A lamp bar has to be held at its middle and joined to a saddle on the monitor, so that it can be aimed up and down. This part does both. Datum: middle of the bar, y to the rear, z up.

- Bar: 27 × 18 mm, half-round sides, 1.7 N. It is pushed in from below, and must neither turn nor rattle.
- Its underside stays open from y −9 to 9 for the light.
- A boss on the bar's rear top, 22.4 mm wide at z 3.1 and 18 mm at z 9, needs room. So does a plug body 12.35 × 6.5 mm behind it, centred at z 5.6.
- The aiming axis is an M3 screw along x at y 28, z −11.25, between friction washers 18 mm apart.
- The bar may dip 5° and rise 15°. The saddle offers flat stop faces 4.75 mm above and below the axis, and free room to 17 mm behind it.
- Pushed against a stop, the joint sees 0.7 N·m.
- 60,000 a year.

The jaws must spring over the bar and then keep their grip, so I mould the part in PC-ABS, which is tougher than plain ABS. It is an oval C, 45 mm wide and 2.9 mm thick. The jaws reach 45° below the bar's widest line. The seat is moulded 0.15 mm small all round to take out the rattle, and the oval keeps the bar from turning.

A notch 23 mm wide at the top rear takes the boss. Its middle goes 1 mm deeper, which leaves the plug 0.5 mm below and at each side.

The link is 18 mm wide and 4 mm thick, and ends in a 9 mm barrel with a 3.2 mm bore. At 0.7 N·m the neck sees at most 700 / 48 = 15 MPa. Two fins, 3 mm thick, reach 16 mm behind the axis and meet the stop faces at the two angles. They share 47 N, which gives about 11 MPa where they leave the barrel. Bore and seat are formed by side cores.

The part in FreeCAD (millimetres):

```python
"""Collar. The C-clip and its link, in one moulding."""

import FreeCAD as App
import Part
from FreeCAD import Vector
from math import cos, radians, tan

DRAFT = 1
BAR_D = 27
BAR_H = 18
SEAM_Z = 3
SEAM = 0.1
BOARD_T = 1
SOCKET = (8.94, 3.2)
PLUG_BODY = (12.35, 6.5)
SOCKET_Z = SEAM_Z + BOARD_T + SOCKET[1] / 2
COLLAR_W, COLLAR_T, COLLAR_WRAP = 45, 2.75, 45
COLLAR_GRIP = 0.15  # the seat as moulded is so much smaller all round: the bar spreads the jaws by 0.7
NOTCH_W, NOTCH_Z, NOTCH_R = 23, SEAM_Z - SEAM, 3
LINK_L, LINK_W, LINK_T, LINK_ANGLE, BARREL_R = 19, 18, 4, 38, 4.5
PIVOT_Y, PIVOT_Z = 28, -11.25
FIN_R, FIN_T, FIN_X = 16, 3, 7  # the tilt stops
TILT = (-5, 15)
SADDLE_H = 12.5
SADDLE_T = 1.5
ROOM = SADDLE_H / 2 - SADDLE_T
PIVOT_HOLE = 3.2

X_AXIS = Vector(1, 0, 0)


def prism(points, direction):
    """A closed outline through the points, extruded."""
    return Part.Face(Part.makePolygon(points + points[:1])).extrude(direction)


def oval(width, grow=0):
    """The bar's outline, grown all round, over a width across x."""
    x = -width / 2
    y = (BAR_D - BAR_H) / 2
    r = BAR_H / 2 + grow
    outline = Part.Wire([
        Part.LineSegment(Vector(x, -y, -r), Vector(x, y, -r)).toShape(),
        Part.Arc(Vector(x, y, -r), Vector(x, y + r, 0), Vector(x, y, r)).toShape(),
        Part.LineSegment(Vector(x, y, r), Vector(x, -y, r)).toShape(),
        Part.Arc(Vector(x, -y, r), Vector(x, -y - r, 0), Vector(x, -y, -r)).toShape(),
    ])
    return Part.Face(outline).extrude(Vector(width, 0, 0))


def notch():
    """The room in the collar for the socket's boss, deeper in the middle for the plug."""
    top = BAR_H / 2 + COLLAR_T
    floor = SOCKET_Z - PLUG_BODY[1] / 2 - 0.5
    low_r = NOTCH_R - (top - NOTCH_Z) * tan(radians(DRAFT))
    sections = []
    for z, r in ((NOTCH_Z, low_r), (top, NOTCH_R)):
        core = Part.makePlane(
            NOTCH_W - 2 * NOTCH_R, BAR_D - 2 * NOTCH_R, Vector(NOTCH_R - NOTCH_W / 2, NOTCH_R, z)
        )
        sections.append(core.makeOffset2D(r).Wires[0])
    boss = Part.makeLoft(sections, True, True)
    plug_w = PLUG_BODY[0] + 1
    plug = Part.makeBox(plug_w, BAR_D * 3 / 4, top - floor, Vector(-plug_w / 2, BAR_D / 4, floor))
    return boss.fuse(plug)


def link():
    """The neck and the barrel of the aiming pivot."""
    pivot = Vector(-LINK_W / 2, PIVOT_Y, PIVOT_Z)
    barrel = Part.makeCylinder(BARREL_R, LINK_W, pivot, X_AXIS)
    neck = Part.makeBox(LINK_W, LINK_T, LINK_L, pivot - Vector(0, LINK_T / 2, 0))
    barrel.rotate(pivot, X_AXIS, 90 - LINK_ANGLE)
    neck.rotate(pivot, X_AXIS, 90 - LINK_ANGLE)
    body = oval(LINK_W, COLLAR_T).fuse(neck).fuse(barrel).removeSplitter()
    # The edges across x where the neck meets the collar and the barrel
    edges = [
        e for e in body.Edges
        if abs(e.CenterOfMass.x) < 1 and BAR_D / 2 < e.CenterOfMass.y < PIVOT_Y
    ]
    return body.makeFillet(0.8, edges)


def fins():
    """The fins on the barrel, whose tips meet the saddle's stop faces at the ends of the tilt."""
    tip, root = FIN_R - 0.5, BARREL_R - 0.5
    upper, lower = (ROOM / cos(radians(angle)) - tip * tan(radians(abs(angle))) for angle in TILT)
    outline = prism(
        [
            Vector(0, PIVOT_Y + y, PIVOT_Z + z)
            for y, z in [(0, -root), (tip, -lower), (FIN_R, 0), (tip, upper), (0, root)]
        ],
        Vector(LINK_W / 2, 0, 0),
    )
    # The plate thins by its draft on both sides of the plane at its root
    thick = FIN_T / 2
    thin = thick - SADDLE_H * tan(radians(DRAFT / 2))
    plate = prism(
        [
            Vector(FIN_X + x, PIVOT_Y + 2 * FIN_R, PIVOT_Z + z)
            for x, z in [
                (-thick, 0), (-thin, -SADDLE_H), (thin, -SADDLE_H),
                (thick, 0), (thin, SADDLE_H), (-thin, SADDLE_H),
            ]
        ],
        Vector(0, -3 * FIN_R, 0),
    )
    fin = plate.common(outline)
    return [fin, fin.mirror(Vector(0, 0, 0), X_AXIS)]


flat = (BAR_D - BAR_H) / 2
collar = oval(COLLAR_W, COLLAR_T)
rims = [e for e in collar.Edges if abs(e.Vertexes[0].X - e.Vertexes[-1].X) < 1e-6]
collar = collar.makeFillet(0.6, rims)
collar = collar.fuse(link()).removeSplitter()
for fin in fins():
    collar = collar.fuse(fin)

# Seat for the bar, the mouth of the C, and the pivot's bore
reach = BAR_H / tan(radians(COLLAR_WRAP))
mouth = prism(
    [
        Vector(-COLLAR_W / 2, y, z)
        for y, z in [(-flat - reach, -BAR_H), (flat + reach, -BAR_H), (flat, 0), (-flat, 0)]
    ],
    Vector(COLLAR_W, 0, 0),
)
bore = Part.makeCylinder(
    PIVOT_HOLE / 2, COLLAR_W, Vector(-COLLAR_W / 2, PIVOT_Y, PIVOT_Z), X_AXIS
)
collar = collar.cut(oval(COLLAR_W, -COLLAR_GRIP)).cut(mouth).cut(bore).cut(notch())

result = collar.removeSplitter()
Part.show(result)
```
